- Carries one motor of a quadcopter and joins it to the body, where two plates clamp the root.
- Datum: aircraft centre, x outward along the arm, in mm.
- Body screws, all M3: (21.6, 0), (45.3, 11.3) and (66, 0). At two of the four corners the middle one lies at y = -11.3. One stock item should fit every corner.
- The plates' support ends between x = 69 and 80.
- Neighbouring arms lie at 90° on both sides and share the centre.
- Motor axis at x = 296.5: four M4 screws on a 30 circle, at 45° to the arm. A 9 mm washer on the shaft's end is reached from below.
- Three motor leads, 3 thick, lie side by side on top.
- Load: 54 N upward at the motor. Outdoors, dry.
- 6,000 a year.

For strength, bending at the root governs. At the bolt at 66 mm the moment is 54 x 230.5 = 12.4 N m. A root 24 mm wide and 8 mm thick, less the 3.2 mm hole, carries it at 56 MPa even without help from the plates. Carbon laminate bears about 500 MPa.

It is routed flat from woven plate, with half the fibres along the arm. Both faces are alike, so turning it over moves the offset hole to the other side and one shape fits all corners. A 17 mm ear surrounds that hole; the plain 12 mm half width would leave it open at the edge. The root ends in two 45° faces that butt on the neighbours.

Outside the clamp the arm narrows to 19 mm, still wide enough for the leads, and widens again to 32 mm at the motor screws. A 12 mm hole gives access to the shaft.

In phenolic laminate the arm is too flexible to fly: the motor rises about 30 mm at full thrust and leans inward about 12°. With some 0.3 kg of motor and propeller at its end it swings at about 12 Hz, where the flight controller is steering. So the arm is made of 3K T300 carbon laminate. In the same shape, at about 55 GPa against 7, that cuts the rise to about 4 mm and the lean to about 1.5°. The swing goes up to 12 x √(55/7) = 34 Hz, above the steering. The arm weighs about 90 g.

CAD program (CadQuery, mm):

```python
"""Arm. One shape for all four: two lie turned over."""

import math
import cadquery as cq

DIAGONAL = 593
REACH = DIAGONAL / 2
ARM_ANGLES = (135, 225, 45, 315)            # motors 1 to 4: rear right, front right, rear left, front left
ARM_T = 8                                   # woven 3K T300 carbon laminate; phenolic is too flexible
M3_CLEAR = 3.2
M4_CLEAR = 4.3
CORNER_R = 1.7                              # left by the router's cutter
MID_POST = (24, 40)
STACK = 30.5                                # standard 30.5 x 30.5 board pattern
ARM_BOLT_R = 66
ARM_ROOT_W, ARM_W, ARM_EAR = 24, 19, 17
ARM_TAPER = (137, 157)
ARM_BUTT = 4                                # the roots butt on each other round a centre gap
ARM_EAR_END = (50, 57)
PAD_EDGE = [(-23.5, ARM_W / 2), (-15.5, 16), (-8.5, 16), (0, 14.3), (8.5, 16), (14.5, 16), (29, 10.3), (42.5, 2.8)]    # from the motor axis
TIP_WINDOW = [(13, 0), (17.5, 9), (40, 0)]
MOTOR_PCD, SHAFT_HOLE = 30, 12              # motor face: 4 x M4 on a 30 mm circle


def on_arm(along, across, angle=45):
    """A point of an arm in plan."""
    a = math.radians(angle)
    return along * math.cos(a) - across * math.sin(a), along * math.sin(a) + across * math.cos(a)


def rounded(points, radius=CORNER_R):
    """A polygon with every corner rounded."""
    return cq.Sketch().polygon(points + points[:1]).vertices().fillet(radius).reset()


MOTOR_HOLES = [on_arm(MOTOR_PCD / 2, 0, a) for a in ARM_ANGLES]
ARM_HOLES = [(STACK / math.sqrt(2), 0), on_arm(*MID_POST, -45), (ARM_BOLT_R, 0)]

shaft = [(ARM_TAPER[0], ARM_ROOT_W / 2), (ARM_TAPER[1], ARM_W / 2)] + [(REACH + x, y) for x, y in PAD_EDGE]
root = [(ARM_EAR_END[1], ARM_ROOT_W / 2), (ARM_EAR_END[0], ARM_EAR), (ARM_EAR, ARM_EAR), (ARM_BUTT, ARM_BUTT), (ARM_BUTT, -ARM_BUTT), (ARM_ROOT_W / 2, -ARM_ROOT_W / 2)]
window = [(REACH + x, -y) for x, y in TIP_WINDOW] + [(REACH + TIP_WINDOW[1][0], TIP_WINDOW[1][1])]

outline = rounded(root + [(x, -y) for x, y in shaft] + shaft[::-1], 3)
arm = (
    cq.Workplane("XY")
    .placeSketch(outline)
    .extrude(ARM_T)
    .cut(cq.Workplane("XY").placeSketch(rounded(window)).extrude(ARM_T))
    .faces(">Z")
    .workplane(origin=(0, 0, 0))
    .pushPoints(ARM_HOLES)
    .hole(M3_CLEAR)
    .center(REACH, 0)
    .hole(SHAFT_HOLE)
    .pushPoints(MOTOR_HOLES)
    .hole(M4_CLEAR)
)

result = arm
```
